- Keeps the grease of a robot's base gearbox out of the cable room above it.
- It sits in a bore of 80 mm in a turning iron casting, against a shoulder at the bore's upper end. Heights are measured down from that shoulder. The opening in the shoulder is 64 mm.
- A ball bearing begins 10 mm down.
- A fixed steel tube, ground to 60 mm, stands in the middle. It has its full size only from 3 mm down; above that it tapers in.
- The casting turns round the tube at up to 39 rpm, both ways.
- Grease at almost no pressure below, dry above.
- 300 a year, and it should be replaceable from common stock.

A standard lip seal, 60 × 80 × 8 mm in nitrile rubber, fits the bore and leaves 2 mm to the bearing. At 39 rpm the lip slides at 0.12 m/s, so nitrile is ample. Buying it also makes the spare easy to find.

The thick outer wall, 2.8 mm, is a press fit in the 80 mm bore: the seal is sold slightly oversize, with a steel ring inside this wall, and the model shows neither. Its edges are bevelled so that it starts straight. A 2.2 mm web joins it to the lip's root.

The lip hangs from a neck 0.8 to 0.9 mm thick, so it can follow a tube that isn't quite central. Free, it is 0.16 mm smaller in radius than the tube. That stretch gives it its grip, together with a garter spring round the lip, which comes with the seal but isn't drawn. It faces down, toward the grease. It touches 5.8 mm below the shoulder, on the tube's full diameter and clear of the taper.

The model, in FreeCAD:

```python
"""J1 seal. z = 0 lies on the bore's shoulder, and +z points down, where its lip faces the grease."""

import FreeCAD as App
import Part
from FreeCAD import Vector

J1_SEAL = (60, 80, 8)


def turned(profile):
    """The profile (radius, height) revolved about the z axis."""
    points = [Vector(x, 0, z) for x, z in profile]
    face = Part.Face(Part.makePolygon(points + points[:1]))
    ring = face.revolve(Vector(0, 0, 0), Vector(0, 0, 1), 360)
    return Part.Solid(ring.Shells[0])


seal = J1_SEAL

r, h, w = seal[0] / 2, (seal[1] - seal[0]) / 2, seal[2]
case = [(0.93, 0), (1, 0.1), (1, 0.9), (0.93, 1), (0.76, 1), (0.72, 0.95), (0.72, 0.28)]
lip = [(0.3, 0.28), (0.25, 0.42), (0.3, 0.56), (0.36, 0.8), (0.3, 0.95), (0.23, 0.95), (-0.02, 0.72), (0.2, 0.28), (0.22, 0)]

result = turned([(r + a * h, b * w) for a, b in case] + [(r + a * min(h, w), b * w) for a, b in lip])
Part.show(result)
```
